We need a thin brick that bridges two parallel beams and carries more bricks on top. In the toy it ties the shoulders together under the neck, so when a child lifts the toy by its head, 3.4 N pulls on its middle.

Datum is the plate's centre. The beams lie 12 mm to either side, each with two studs under the plate, 8 mm apart. Studs everywhere are 4.85 mm in diameter and 1.7 high, on an 8 mm grid. The layer is 3.2 mm high, and the footprint is two by four grid squares with neighbours all round. Other builds pass standard 4.7 mm pins upright through it, at the centre and 8 mm to either side along its length. It is pressed on and pulled off by hand. Yearly need: 400,000.

This is a brick-system plate, so grip and repeatability count most. ABS, injection moulded, gives both, and stays tough when pulled off at an angle.

The plate is 31.8 x 15.8 mm, 0.2 less than its grid squares, so neighbours don't jam. Eight studs stand on top. Underneath, a 2.0 mm deep hollow leaves 1.5 mm walls and a 1.2 mm roof. Three tubes stand between the stud positions and touch the studs on flats 6.5 mm apart, about 0.02 mm tight.

The pins' places fall exactly on these tubes, so each 4.9 mm hole runs straight through a tube and costs no stud. A 0.2 mm countersink on top leads the pin in.

Lifted by the head, the plate sees 3.4 x 24 / 4 = 20 N mm. Even if the roof alone carried it beside the middle hole, 10.5 x 1.2² / 6 = 2.5 mm³ gives about 8 MPa.

The part in build123d (millimetres):

```python
"""Holed plate 2x4."""

from math import radians, tan
from build123d import *

PITCH, PLATE, BRICK, GAP = 8, 3.2, 9.6, 0.2
WALL = 1.5
ROOF = 1.2
STUD_D = 4.85
STUD_H = 1.7
LEAD = 0.3
TUBE_D, TUBE_ROUND, TUBE_BORE, POST_D = 6.5, 6.9, 4.84, 3.2  # a tube across its flats and its round; the pin holes open its bore to 4.9, too wide to grip a stud
SEAT, DRAFT = 2.0, 0.55  # walls stand straight where they grip a stud and lean above it
HOLE_D = 4.9
UP = (Align.CENTER, Align.CENTER, Align.MIN)
CUT = Mode.SUBTRACT


def span(studs):
    return studs * PITCH - GAP


def lean(height):
    return height * tan(radians(DRAFT))


def turned(*corners):
    """A solid of revolution about z through corners (radius, height)."""
    with BuildPart() as solid:
        with BuildSketch(Plane.XZ):
            Polygon(*corners, align=None)
        revolve(axis=Axis.Z)
    return solid.part


def drafted(length, width, height, radius=0):
    with BuildPart() as solid:
        with BuildSketch():
            RectangleRounded(length, width, radius) if radius else Rectangle(length, width)
        extrude(amount=height, taper=DRAFT)
    return solid.part


def stud(bore=0):
    r = STUD_D / 2
    middle = [(bore / 2, STUD_H), (bore / 2, 0)] if bore else [(0, STUD_H), (0, 0)]
    return turned((r, 0), (r, STUD_H - LEAD), (r - LEAD, STUD_H), *middle)


def studs(nx, ny, z, x=0, bore=0):
    with Locations((x, 0, z)), GridLocations(PITCH, PITCH, nx, ny):
        add(stud(bore))


def post(outside, bore, height):
    """The tube or post that stands between the studs under a brick."""
    r, grow = outside / 2, lean(max(height - SEAT, 0))
    flank = [(r, 0), (r, SEAT), (r + grow, height)] if height > PLATE else [(r, 0), (r, height)]
    return turned(*flank, (max(bore / 2 - lean(height), 0), height), (bore / 2, 0))


def tube(height):
    """Its four flats grip the studs round it; between them it is stouter, so that it fills."""
    with BuildPart() as solid:
        add(post(TUBE_ROUND, TUBE_BORE, height))
        with PolarLocations(TUBE_D / 2, 4, 45):
            Box(WALL, TUBE_D, SEAT, align=(Align.MIN, Align.CENTER, Align.MIN), mode=CUT)
    return solid.part


def room(nx, ny, depth, posts=True):
    """The hollow under a brick"""
    length, width = span(nx) - 2 * WALL, span(ny) - 2 * WALL
    with BuildPart() as hollow:
        Box(length, width, depth if depth <= PLATE else SEAT, align=UP)
        if depth > PLATE:
            with Locations((0, 0, SEAT)):
                add(drafted(length, width, depth - SEAT))
        if posts and nx * ny > 1:
            with GridLocations(PITCH, PITCH, max(nx - 1, 1), max(ny - 1, 1)):
                add(tube(depth) if min(nx, ny) > 1 else post(POST_D, 0, depth), mode=CUT)
    return hollow.part


def brick(nx, ny, height=BRICK):
    with BuildPart() as piece:
        add(drafted(span(nx), span(ny), height))
        add(room(nx, ny, height - ROOF), mode=CUT)
        studs(nx, ny, height)
    return piece.part


n = 4

with BuildPart() as piece:
    add(brick(n, 2, PLATE))
    with Locations((0, 0, PLATE)), GridLocations(PITCH, PITCH, n - 1, 1):
        CounterSinkHole(HOLE_D / 2, HOLE_D / 2 + GAP, PLATE, 90)

result = piece.part
```
